This part joins a servo motor to a strain wave reducer inside a robot's elbow, and keeps the reducer's grease out of the elbow.

Everything is measured from the reducer's seat face. The reducer has a 110 mm flange, an 82 mm pilot that reaches 9 mm back, and twelve M4 screws on 102 mm. They run on into the elbow, whose shoulder lies 5 mm behind the seat, with a 90 mm bore 17 mm deep behind that. A 3 mm pin on the 102 mm circle links reducer and elbow.

The motor has a 50 mm pilot, 3 mm high, four M4 on 70 mm, and a 30 mm shaft that carries the reducer's input hub. That hub reaches 12 mm behind the seat. The motor's own shaft seal keeps the grease out of the motor. A cable bracket needs two M3 threads, 38.5 mm from the axis, at right angles to the pin.

The joint's peak torque is 178 N m. Yearly need: 400.

The part is a cup with every fit on one axis, so it is turned from 6061-T6 tube, then drilled and tapped in a jig.

Its 110 mm flange is 5 mm thick and is clamped between reducer and elbow. The torque goes through that joint: 178 / (12 × 0.051) = 291 N at each screw circle position. A body 0.04 mm under 90 mm centres it in the elbow.

The motor's face sits 16 mm behind the seat. Its pilot then ends at 13 mm, 1 mm clear of the input hub. The reducer's pilot enters an 82 mm recess 9.3 mm deep, which leaves a floor of 6.7 mm. That gives the motor's M4 threads nine turns.

A corner groove at each end takes an O-ring, 1.5 mm thick at the reducer and 1 mm at the motor. The tapped holes run through the floor, so their screws need thread sealant. A 3.1 mm hole lets the pin pass.

The part in FreeCAD (millimetres):

```python
"""J3 adapter."""

import math
import FreeCAD as App
import Part
from FreeCAD import Vector

LEAD = 0.5  # lead-in chamfer
PILOT_PLAY = 0.04
CLEARANCE = {4: 4.5}
CLOCK_HOLE = 3.1

MOTOR_400 = {"frame": 60, "pilot": 50, "pcd": 70, "screw": 4}
MOTOR_CORD = 1
SIZE_25 = {"d": 110, "pcd": 102, "screws": 12, "screw": 4, "pilot": 82, "pilot_length": 9}
J3_ADAPTER = (90, 5, 16, 1.5)
GUIDE_SCREW = 8.5
Z = Vector(0, 0, 1)


def circle(z, pcd, count, start=None):
    start = 180 / count if start is None else start
    angles = [math.radians(start + k * 360 / count) for k in range(count)]
    return [Vector(pcd / 2 * math.cos(a), pcd / 2 * math.sin(a), z) for a in angles]


def contour(steps, side):
    """Points (r, z) along steps, with a lead-in on every edge that stands out; side is 1 outside and -1 in a bore."""
    points = []
    for k, (d, z0, z1) in enumerate(steps):
        for z, way, neighbour in ((z0, 1, steps[k - 1] if k else None), (z1, -1, steps[k + 1] if k + 1 < len(steps) else None)):
            proud = neighbour is None or side * (d - neighbour[0]) > 0
            lead = proud * (LEAD if z1 - z0 > 1.6 else 0.3)
            points += [(d / 2 - side * lead, z), (d / 2, z + way * lead)][::way]
    return [p for p, q in zip(points, [None] + points) if p != q]


def adapter(unit, motor, sizes):
    """Cup between a motor and its reducer, with z = 0 at the reducer's seat and a corner groove for an O-ring at each end."""
    cup, flange, depth, cord = sizes
    floor, groove, back = -unit["pilot_length"] - 0.3, -0.77 * cord, 0.77 * MOTOR_CORD - depth

    # Steps of diameter, from, to, along z
    outside = [(cup - PILOT_PLAY, -depth, -flange), (unit["d"], -flange, 0)]
    inside = [
        (motor["pilot"] + 2.8 * MOTOR_CORD, -depth, back),
        (motor["pilot"], back, floor),
        (unit["pilot"], floor, groove),
        (unit["pilot"] + 2.8 * cord, groove, 0),
    ]
    profile = [Vector(r, 0, z) for r, z in contour(outside, 1) + contour(inside, -1)[::-1]]
    body = Part.Face(Part.makePolygon(profile + profile[:1])).revolve(Vector(0, 0, 0), Z, 360)

    # All the holes go through
    bottom = -depth - 1
    holes = [
        (circle(bottom, unit["pcd"], unit["screws"]), CLEARANCE[unit["screw"]]),
        (circle(bottom, unit["pcd"], 1, 0), CLOCK_HOLE),  # between two of the reducer's flange screws
        (circle(bottom, motor["pcd"], 4), motor["screw"]),
        (circle(bottom, motor["frame"] + 2 * GUIDE_SCREW, 2, 90), 3),
    ]
    return body.cut([Part.makeCylinder(d / 2, depth + 2, at, Z) for points, d in holes for at in points])


result = adapter(SIZE_25, MOTOR_400, J3_ADAPTER)
Part.show(result)
```
